- Fixes a gripper's sliding stem to a robot arm and guides it.
- Bracket: 8 mm thick, either tapped M10x1 or with a plain 10.5 mm hole and a nut. The sleeve enters from below and must seat squarely.
- Datum: the face that the stem's spring pushes up against, z = 0. The spring is 6.8 mm inside and 8 mm outside, and pushes with 1.3 to 10 N.
- Stem: a 4.96 mm rod that slides up by 33 mm and can turn. It runs in two stock plain bushes, 5 mm bore, 6 mm outside, 7 mm long each.
- Outward stop: a screw head on the rod, 7 mm across flats, lands on the sleeve at z = 16.5.
- Loads: 100 N sideways on the stem at z = −58.7; 200 N down on the upper end, from the screw head, when the stem is pulled.
- Indoors, two million strokes a year.
- 3,000 are needed each year.

Everything has to fit inside an M10 thread, so the wall is what to watch. At the thread's relief, 8.6 mm over a 6 mm bore leaves 1.3 mm. The knock gives at most 6,120 / 47.6 = 129 MPa there, which free-cutting brass carries. It is turned from hexagon bar and nickel plated, with thread, lip and bush seat cut in one chucking so that they run true to each other.

The hexagon stays as a flange, 13 mm across flats and 2.5 mm thick. It is the spanner grip, the bracket's shoulder and the spring's seat. Above it, a 1.5 mm relief lets the flange seat fully on a tapped bracket. The part above the flange is 14 mm long, which passes 8 mm of bracket and takes a thin nut.

The bushes press in from above against a 2 mm lip with a 5.2 mm hole, clear of the rod. They end 0.5 mm below the top, so the screw head lands on brass and keeps them captive.

CAD program (CadQuery, mm):

```python
"""Sleeve. Held in the arm's bracket by its M10x1 thread; z = 0 is the spring's seat."""

import math
import cadquery as cq

M10_D, M10_PITCH, M10_CORE_D = 10, 1, 8.6
OVERRUN = 0.6  # pitches that a thread is cut on into its relief
EDGE = 0.2  # broken edges
LEAD = 0.3  # lead-in on spigots, shaft ends and seats
SOFT_LEAD = (0.15, 0.4)  # across and along: the taper that a bush is pushed in over
FLANGE_AF = 13
FLANGE_CORNER_D = 14.8
FLANGE_H = 2.5
FLANGE_CHAMFER = 0.5
MOUNT_L = 14  # M10x1, for a tapped bracket, or a 10.5 hole and the host's nut
MOUNT_CREST_D = 9.9  # crest, root and flat give ISO 965 class 6g after plating
MOUNT_ROOT_D = 8.75
MOUNT_ROOT_W = 0.2
MOUNT_RELIEF_W = 1.5  # the thread ends in a relief, so that the flange seats on a tapped bracket
BUSH_OD = 6  # H7 seat
SLEEVE_LIP_D = 5.2  # clear of the rod; the bushes lie captive between this lip and the stop screw's head
SLEEVE_LIP_H = 2
SLEEVE_L = FLANGE_H + MOUNT_L
MOUNT_END = FLANGE_H + MOUNT_RELIEF_W - OVERRUN * M10_PITCH


def hexagon_piece(across_flats, outline):
    """A piece turned from hexagon bar, with two flats facing along y."""
    heights = [z for _, z in outline]
    corner_r = across_flats / 2 / math.cos(math.radians(30))
    corners = [(corner_r * math.cos(math.radians(a)), corner_r * math.sin(math.radians(a))) for a in range(0, 360, 60)]
    turned = cq.Workplane("XZ").polyline(outline).close().revolve(360, (0, 0, 0), (0, 1, 0))
    return (
        cq.Workplane("XY")
        .workplane(offset=min(heights))
        .polyline(corners)
        .close()
        .extrude(max(heights) - min(heights))
        .intersect(turned)
    )


def mount_groove():
    """One right-handed turn of the mounting thread's groove, rising from z = 0."""
    root, clear = MOUNT_ROOT_D / 2, M10_D / 2
    tip, mouth = MOUNT_ROOT_W / 2, MOUNT_ROOT_W / 2 + (clear - root) * math.tan(math.radians(30))
    turn = cq.Wire.makeHelix(M10_PITCH, M10_PITCH, root)
    return (
        cq.Workplane("XZ")
        .polyline([(root, -tip), (clear, -mouth), (clear, mouth), (root, tip)])
        .close()
        .sweep(turn, isFrenet=True)
    )


corner, c, r = FLANGE_CORNER_D / 2, FLANGE_CHAMFER, MOUNT_CREST_D / 2
seat, lip, core, (across, along) = BUSH_OD / 2, SLEEVE_LIP_D / 2, M10_CORE_D / 2, SOFT_LEAD
relief = FLANGE_H + MOUNT_RELIEF_W
outline = [(lip + LEAD, 0), (corner - EDGE, 0), (corner, EDGE), (corner, FLANGE_H - c), (corner - 2 * c, FLANGE_H),
           (core, FLANGE_H), (core, relief), (r, relief), (r, SLEEVE_L - (r - core)), (core, SLEEVE_L),
           (seat + across, SLEEVE_L), (seat, SLEEVE_L - along), (seat, SLEEVE_LIP_H), (lip, SLEEVE_LIP_H), (lip, LEAD)]
sleeve = hexagon_piece(FLANGE_AF, outline)
groove = mount_groove()
for k in range(round(MOUNT_L / M10_PITCH)):  # the mounting thread lies bare, so its helix is drawn
    sleeve = sleeve.cut(groove.translate((0, 0, MOUNT_END + k * M10_PITCH)))

result = sleeve
```
